Design the head of a 12 inch combination square, 4,000 a year, for damp, oily workshops. From one corner, x runs along the square face, y along a flat at 90° to it, and z from mid-width. Square face 90 mm or longer; mitre face, 45° to y, 60 or longer. In mm:

- Rule, 25 × 2.4, along y, inner edge at x = 17, pulled inward by up to 490 N at y = 21.5.
- Lock bolt on that line: 6.35 stem, stopping at x = 23.5; M5 tail. Its 11 washer seats at x = 28, with a lug 2.8 wide, 2 long, at z = -4.2 to -5. Beyond is a 15 × 9.4 finger nut.
- Vial, 7 × 30, along x, centred at (76, 12.8), on 0.4 card, bedded in plaster, read from the +y side. Cap: 11 across, 8.03 × 4 spigot, seated at x = 102.5.
- Scriber bush, same seat, y = 4.2: 3.515 × 14, collar 5. Its pin reaches x = 69.6.

The rule's angle depends on this piece staying true, so it is grey iron, sand cast and stress relieved before machining. The mould parts at mid-width, through a 4 mm web. Flanges form the faces, 3 mm thick there after 2 mm of stock comes off. With 3° of draft and all bores drilled, no cores are needed.

The slot is 2.46 mm wide. Its floor is cut 0.6 mm deeper in the middle, leaving a land at each end with the bolt's pull between them, so the rule cannot rock. The lands are ground last, from the square face.

The bolt's bore is 6.5 mm, stepping to 5.2 at x = 23.5, in a boss flared to 11 mm for the washer. A 3 mm notch takes the lug. An opening in the web makes room for fingers at the nut.

The 7.8 mm vial bore leaves 0.4 mm above the glass for setting it. A scalloped window shows the bubble. The scriber's hole runs 35 mm deep, 2.1 mm past the point. Enamel protects the faces that are left as cast.

The part in CadQuery (millimetres):

```python
"""Head."""

import cadquery as cq
from math import cos, radians, sin, sqrt, tan

RULE_T = 2.4
HEAD_W = 18
BASE_L, FLAT_L, MITRE_L, MITRE = 104.5, 34.5, 71.5, 45
FLANGE, TIP_R = 3, 2.5  # thickness at the parting; inner round of the tips
WEB_T, PAD_T = 4, 6.5
EDGE_R = 1
ROOT_R = 2  # sand wants this round at the foot of the flanges
DRAFT, STOCK = 3, 2
RIM_Y, RIM_SLOPE, RIM_RUN_OUT = 35.5, 55, 12
HOLLOW_X, HOLLOW_R = 63, 23
CROWN_X, CROWN_R, CROWN_ARC = 74, 32, 65
FINGER_X, FINGER_R, LOBE_R = 29.5, 19.5, 10
ARCH_Y, ARCH_R = 7.5, 22.5
SLOT_PAD_X, SCRIBER_PAD_X = 19.5, 58
END_X, END_SEAT_Y, END_SEAT_W = 102.5, 7.2, 12
SLOT_W, SLOT_D = RULE_T + 0.06, 17
LAND_RELIEF, SAW_D, SAW_Y, SAW_RUN = 0.6, 63, 25.5, 27  # sawn between the two lands
SAW_X = SLOT_D + LAND_RELIEF - SAW_D / 2
BOLT_Y = 21.5
BOSS_D, BOSS_L, FLARE_D, FLARE_L = 9.5, 28, 11, 3
BORE_D, BORE_L, TAIL_HOLE_D = 6.5, 23.5, 5.2
NOTCH_W, NOTCH_L, NOTCH_Z = 3, 3.5, 3.4  # for the washer's lug
NUT_D = 15
VIAL_X, VIAL_Y = 76, 12.8
HOUSING_D, HOUSING_X = 11.5, 53
WINDOW_Y, WINDOW_R = 23, 9
VIAL_BORE_D = 7.8
BED_AT, BED_L = 10, 8  # plaster, from the middle of the vial
VIAL_BORE_L = END_X - VIAL_X + BED_AT + BED_L
CAP_SEAT_D = 8
CAP_SEAT_L = 6
SCRIBER_Y = 4.2
SHEATH_D, SHEATH_L, SOCKET_D, SOCKET_L = 3.3, 35, 3.5, 15


def mitre(along, inward=0):
    """A point measured along the 45 degree face and inward from it."""
    c, s = cos(radians(MITRE)), sin(radians(MITRE))
    return along * c + inward * s, FLAT_L + along * s - inward * c


def face_line(inward, beyond=0):
    """The 90 degree face, the flat and the 45 degree face, from tip to tip."""
    knee = inward * tan(radians(MITRE / 2))
    return [(BASE_L + beyond, inward), (inward, inward), mitre(knee, inward), mitre(MITRE_L + beyond, inward)]


def polar(x, y, r, angle):
    """The point at a distance and an angle from (x, y)."""
    return x + r * cos(radians(angle)), y + r * sin(radians(angle))


def drafted(face, height, taper):
    """A face raised to a height, narrowing by the taper while its openings widen."""
    lean = height * tan(radians(taper))
    outlines = [(face.outerWire(), -lean)] + [(wire, lean) for wire in face.innerWires()]
    solids = []
    for base, offset in outlines:
        top = base.offset2D(offset, "intersection")[0].moved(cq.Location((0, 0, height)))
        solids.append(cq.Solid.makeLoft([base, top]))
    return cq.Workplane(obj=solids[0].cut(*solids[1:]).clean())


def head_casting():
    """The head as cast, with its draft and machining stock."""
    # Web, with the finger opening and the arch over the level
    crown_end = polar(CROWN_X, RIM_Y - CROWN_R, CROWN_R, 90 - CROWN_ARC)
    hollow_end = polar(HOLLOW_X, RIM_Y + HOLLOW_R, HOLLOW_R, 90 + RIM_SLOPE)
    lobe_y = FINGER_R - LOBE_R
    cusp_x = FINGER_X - sqrt(LOBE_R**2 - lobe_y**2)
    finger = (
        cq.Workplane("XY")
        .moveTo(FINGER_X, BOLT_Y - FINGER_R)
        .threePointArc((FINGER_X + FINGER_R, BOLT_Y), (FINGER_X, BOLT_Y + FINGER_R))
        .threePointArc((FINGER_X - LOBE_R, BOLT_Y + lobe_y), (cusp_x, BOLT_Y))
        .threePointArc((FINGER_X - LOBE_R, BOLT_Y - lobe_y), (FINGER_X, BOLT_Y - FINGER_R))
        .close()
    )
    arch_half = sqrt(ARCH_R**2 - (VIAL_Y - ARCH_Y) ** 2)
    arch = (
        cq.Workplane("XY")
        .moveTo(VIAL_X - arch_half, VIAL_Y)
        .lineTo(VIAL_X + arch_half, VIAL_Y)
        .threePointArc((VIAL_X, ARCH_Y + ARCH_R), (VIAL_X - arch_half, VIAL_Y))
        .close()
    )
    web = (
        cq.Sketch()
        .arc((HOLLOW_X, RIM_Y + HOLLOW_R), HOLLOW_R, 270, RIM_SLOPE - 180)
        .arc((CROWN_X, RIM_Y - CROWN_R), CROWN_R, 90, -CROWN_ARC)
        .segment((HOLLOW_X, RIM_Y), (CROWN_X, RIM_Y))
        .segment(hollow_end, polar(*hollow_end, RIM_RUN_OUT, RIM_SLOPE))
        .segment(mitre(MITRE_L - TIP_R))
        .segment((0, FLAT_L))
        .segment((0, -EDGE_R))
        .segment((crown_end[0], -EDGE_R))
        .segment(crown_end)
        .assemble()
        .face(finger.val(), mode="s")
        .face(arch.val(), mode="s")
    )
    casting = drafted(web.faces().val(), WEB_T / 2, DRAFT).faces(">Z").edges().fillet(EDGE_R).clean()
    # Pads over the rule slot and the scriber
    slot_pad = (
        cq.Workplane("XY")
        .polyline([(0, 0), (SLOT_PAD_X, 0), mitre(SLOT_PAD_X / cos(radians(MITRE))), (0, FLAT_L)])
        .close()
        .extrude(PAD_T / 2, taper=DRAFT)
    )
    scriber_pad = (
        cq.Workplane("XY", origin=(SCRIBER_PAD_X, 0, 0))
        .rect(END_X + STOCK / 2 - SCRIBER_PAD_X, VIAL_Y, centered=False)
        .extrude(PAD_T / 2, taper=DRAFT)
    )
    casting = casting.union(slot_pad.add(scriber_pad))
    # Flanges
    inner, outer = face_line(FLANGE), face_line(-STOCK)
    flanges = (
        cq.Workplane("XY")
        .moveTo(*outer[0])
        .lineTo(BASE_L, FLANGE - TIP_R)
        .tangentArcPoint((BASE_L - TIP_R, FLANGE), relative=False)
        .lineTo(*inner[1])
        .lineTo(*inner[2])
        .lineTo(*mitre(MITRE_L - TIP_R, FLANGE))
        .tangentArcPoint(mitre(MITRE_L, FLANGE - TIP_R), relative=False)
        .lineTo(*outer[3])
        .lineTo(*outer[2])
        .lineTo(*outer[1])
        .close()
        .extrude(HEAD_W / 2 + STOCK, taper=DRAFT)
    )
    casting = casting.union(flanges)
    for level in (PAD_T / 2, WEB_T / 2):
        casting = (
            casting.faces()
            .filter(lambda f: f.BoundingBox().zmax > HEAD_W / 2)
            .edges()
            .filter(lambda e: abs(e.startPoint().z - level) + abs(e.endPoint().z - level) < 0.01)
            .fillet(ROOT_R)
            .clean()
        )
    casting = casting.mirror("XY", union=True)
    # Bolt boss, flared at the nut
    boss = (
        cq.Workplane("XY", origin=(0, BOLT_Y, 0))
        .moveTo(0, 0)
        .lineTo(0, BOSS_D / 2)
        .lineTo(BOSS_L - FLARE_L, BOSS_D / 2)
        .tangentArcPoint((BOSS_L, FLARE_D / 2), relative=False)
        .lineTo(BOSS_L + STOCK / 2, FLARE_D / 2)
        .lineTo(BOSS_L + STOCK, 0)
        .close()
        .revolve(360, (0, 0, 0), (1, 0, 0))
    )
    # Vial housing, domed at its closed end
    housing = (
        cq.Workplane("XY", origin=(0, VIAL_Y, 0))
        .moveTo(HOUSING_X, 0)
        .lineTo(END_X + STOCK, 0)
        .lineTo(END_X + STOCK / 2, HOUSING_D / 2)
        .lineTo(HOUSING_X + HOUSING_D / 2, HOUSING_D / 2)
        .tangentArcPoint((HOUSING_X, 0), relative=False)
        .close()
        .revolve(360, (0, 0, 0), (1, 0, 0))
    )
    return casting.union(boss).union(housing)


# Working faces and sides; their edges are broken by 0.3 mm but drawn sharp
head = head_casting().intersect(
    cq.Workplane("XY").polyline(face_line(0, BASE_L)).close().extrude(HEAD_W / 2, both=True)
)

# Rule slot, relieved between its two lands
head = head.cut(
    cq.Workplane("XY").rect(SLOT_D, MITRE_L, centered=False).extrude(SLOT_W / 2, both=True)
).cut(
    cq.Workplane("XY", origin=(SAW_X, SAW_Y, 0))
    .slot2D(SAW_RUN + SAW_D, SAW_D, 90)
    .extrude(SLOT_W / 2, both=True)
)

# Stepped bolt bore, the washer's seat and its notch
head = (
    head.copyWorkplane(cq.Workplane("ZY", origin=(0, BOLT_Y, 0)))
    .cboreHole(TAIL_HOLE_D, BORE_D, BORE_L, BOSS_L + STOCK)
    .cut(cq.Workplane("YZ", origin=(BOSS_L, BOLT_Y, 0)).circle(NUT_D / 2).extrude(2 * STOCK))
    .cut(
        cq.Workplane("XY", origin=(BOSS_L, BOLT_Y, -NOTCH_Z))
        .slot2D(2 * NOTCH_L, NOTCH_W)
        .extrude(-FLARE_D / 2)
    )
)

# Seat for the cap and the scriber, and the holes for the vial and the bush
head = (
    head.cut(
        cq.Workplane("YZ", origin=(END_X, VIAL_Y + END_SEAT_W, 0))
        .slot2D(2 * (VIAL_Y + END_SEAT_W - END_SEAT_Y) + END_SEAT_W, END_SEAT_W)
        .extrude(2 * STOCK)
    )
    .copyWorkplane(cq.Workplane("YZ", origin=(END_X, VIAL_Y, 0)))
    .cboreHole(VIAL_BORE_D, CAP_SEAT_D, CAP_SEAT_L, VIAL_BORE_L)
    .copyWorkplane(cq.Workplane("YZ", origin=(END_X, SCRIBER_Y, 0)))
    .cboreHole(SHEATH_D, SOCKET_D, SOCKET_L, SHEATH_L)
)

# Window
head = head.cut(
    cq.Workplane("XY", origin=(VIAL_X, WINDOW_Y, 0))
    .moveTo(-WINDOW_R, 0)
    .threePointArc((0, -WINDOW_R), (WINDOW_R, 0))
    .close()
    .extrude(HOUSING_D, both=True)
)

result = head
```
